- Carries the spindle, motor and circuit board of a miniature rotary stage and joins its two cups. Datum: underside centre, z up, angles from the cable exit, mm.
- Cups: bore 10.5, outside 11.5, rims at z 0.4 and 1.2. Upper roof at z 6.7; M1 screws at radius 3.65, 12° and 192°.
- Bearing tube: 3.97; its flange, 4.9 × 0.3, tops at z 5.2. Rotor: 5.0, z 1.7 to 4.7.
- Piezo beam: 245°, radius 2.8 to 3.5, 0.8 wide, z 1.85 to 6.35.
- Its spring: from the beam's back to a face 4.2 out at 335°; foot at z 1.6, M1 screws at z 2.7 and 4.6.
- Board below z 0, parts under 1 high: 0.8 dowels at (3.4, −1.4), (−3.4, 2.1); M1 studs at radius 4.3, −56° and 124°.
- Motor lead, 2.5 wide: level from the beam round the tower at z 2.85 to 5.35, its inner face 4.5 out at 180°; there it folds and descends at x −4.85, y −0.9 to 1.6.
- 1.5 N sideways at z 17.5; 0.3 W of heat. 2,000 yearly.

Everything is located from this piece, and it must carry heat, so it is aluminium 6061-T6: turned from bar, milled from both ends, tapped, and anodised with threads and seats plugged.

- Spigots of 10.46 mm centre both cups. The 0.6 mm band between them leaves 0.1 mm to each rim, so the cups seat elsewhere.
- A 5.4 mm room gives the rotor 0.2 mm all round. Above it a 1.5 mm plate with a 4.0 mm bore takes the tube, whose flange stops against the ceiling.
- The tower is 9.5 mm across, with flats. At 335° its wall is 4.2 − 2.7 = 1.5 mm, six M1 threads.
- A flute of 1.1 mm radius, centred on the beam's back, breaks into the room, so the motor's tip reaches the rotor.
- Underneath, a pocket 1 mm high clears the board's parts and leaves two lands for the studs.
- Dowel holes of 0.79 mm keep the pins tight.
- A notch in the band passes the lead.

CAD program (build123d, mm):

```python
"""Chassis."""

import math
from build123d import *

CAN_D = 11.5
CAN_BORE = 10.5
EDGE_BREAK = 0.1
THREAD_D = 1.0
THREAD_PITCH = 0.25
TAP_DRILL = THREAD_D - THREAD_PITCH
BASE_SCREW_R = 4.3
BASE_SCREW_ANGLES = (-56, 124)
COVER_SCREW_R = 3.65
COVER_SCREW_ANGLES = (12, 192)
CORNER_R = 0.55
SPIGOT_D, SPIGOT_H = CAN_BORE - 0.04, 0.5
BAND_H = 0.6
DECK_H = 2 * SPIGOT_H + BAND_H
TOWER_D, TOWER_H = 9.5, 6.7
ROOM_D, ROOM_H = 5.4, 5.2
TUBE_SEAT_D = 4.0
POCKET_D, POCKET_W, POCKET_H, POCKET_ANGLE = 9.6, 5.6, 1.0, 66
DOWEL_D = 0.8
DOWEL_DEPTH = 1.3
DOWEL_SEAT_D = DOWEL_D - 0.01  # H7, always tight: the pins hang over live parts
DOWELS = [(3.4, -1.4), (-3.4, 2.1)]  # not opposite, so that the boards go on one way only
FLUTE_R, SCREW_FLUTE_R, SCREW_FLUTE_AT = 1.1, 1.3, 4.9
NOTCH_W, NOTCH_AT = 4.2, 4.65
MOTOR_ANGLE = 245
SPRING_ANGLE = MOTOR_ANGLE + 90
MOTOR_FLAT, SPRING_FLAT, LEAD_FLAT = 3.35, 4.2, 4.42
SPRING_SCREW_HEIGHTS = (2.7, 4.6)
TAP_DEPTH, DRILL_DEPTH = 2.3, 2.9
RING_D = 5.0
BEAM_T = 0.7
TIP_H = 0.3
BEAM_BACK = RING_D / 2 + TIP_H + BEAM_T
STANDING = (Align.CENTER, Align.CENTER, Align.MIN)
OUTWARD = (Align.MIN, Align.CENTER)


def polar(radius, angle):
    return radius * math.cos(math.radians(angle)), radius * math.sin(math.radians(angle))


def radial(radius, angle):
    """A place on a circle round the axis, with its x pointing outward."""
    return Location((*polar(radius, angle), 0), (0, 0, angle))


def rims(builder, diameter, *heights):
    """The round edges of that diameter at those heights."""
    return [e for e in builder.edges().filter_by(GeomType.CIRCLE)
            if abs(2 * e.radius - diameter) < 1e-4 and any(abs(e.arc_center.Z - z) < 1e-4 for z in heights)]


BASE_SCREWS = [polar(BASE_SCREW_R, a) for a in BASE_SCREW_ANGLES]
COVER_SCREWS = [polar(COVER_SCREW_R, a) for a in COVER_SCREW_ANGLES]


def tower_outline():
    """Flats for motor, spring and lead, a flute for the piezo beam and one over each standoff."""
    with BuildSketch() as outline:
        Circle(TOWER_D / 2)
        with Locations(radial(MOTOR_FLAT, MOTOR_ANGLE), radial(SPRING_FLAT, SPRING_ANGLE), radial(LEAD_FLAT, 180)):
            Rectangle(TOWER_D, TOWER_D, align=OUTWARD, mode=Mode.SUBTRACT)
        with Locations(polar(BEAM_BACK, MOTOR_ANGLE)):
            Circle(FLUTE_R, mode=Mode.SUBTRACT)
        with Locations(*[polar(SCREW_FLUTE_AT, a) for a in BASE_SCREW_ANGLES]):
            Circle(SCREW_FLUTE_R, mode=Mode.SUBTRACT)
    return outline.sketch


def pocket_outline(stock=0):
    """Room over the sensor board's parts and pins, between the two lands that the board is screwed to."""
    with BuildSketch() as outline:
        Circle(POCKET_D / 2 - stock)
        Rectangle(CAN_D, POCKET_W - 2 * stock, rotation=POCKET_ANGLE, mode=Mode.INTERSECT)
        fillet(outline.vertices(), FLUTE_R)
    return outline.sketch


def notch_outline():
    """The way of the motor lead through the band."""
    with BuildSketch() as outline:
        with Locations(radial(NOTCH_AT, 180)):
            RectangleRounded(NOTCH_W / 2, NOTCH_W, CORNER_R, align=OUTWARD)
    return outline.sketch


with BuildPart() as chassis:
    Cylinder(SPIGOT_D / 2, DECK_H, align=STANDING)
    chamfer(rims(chassis, SPIGOT_D, 0, DECK_H), EDGE_BREAK)
    with Locations((0, 0, SPIGOT_H)):
        Cylinder(CAN_D / 2, BAND_H, align=STANDING)
    extrude(tower_outline(), TOWER_H)
    Hole(TUBE_SEAT_D / 2)
    Cylinder(ROOM_D / 2, ROOM_H, align=STANDING, mode=Mode.SUBTRACT)
    chamfer(rims(chassis, TUBE_SEAT_D, ROOM_H), EDGE_BREAK)
    extrude(pocket_outline(), POCKET_H, mode=Mode.SUBTRACT)
    extrude(notch_outline(), DECK_H, mode=Mode.SUBTRACT)
    with Locations(*BASE_SCREWS):
        Hole(THREAD_D / 2)
    with Locations(*DOWELS):
        Cylinder(DOWEL_SEAT_D / 2, DOWEL_DEPTH, align=STANDING, mode=Mode.SUBTRACT)
    with Locations(*[(x, y, TOWER_H) for x, y in COVER_SCREWS]):
        Hole(THREAD_D / 2, TAP_DEPTH)
        Hole(TAP_DRILL / 2, DRILL_DEPTH)
    with BuildSketch(Plane.YZ.rotated((0, 0, SPRING_ANGLE))):
        with Locations(*[(0, h) for h in SPRING_SCREW_HEIGHTS]):
            Circle(THREAD_D / 2)
    extrude(amount=SPRING_FLAT, mode=Mode.SUBTRACT)

result = chassis.part
```
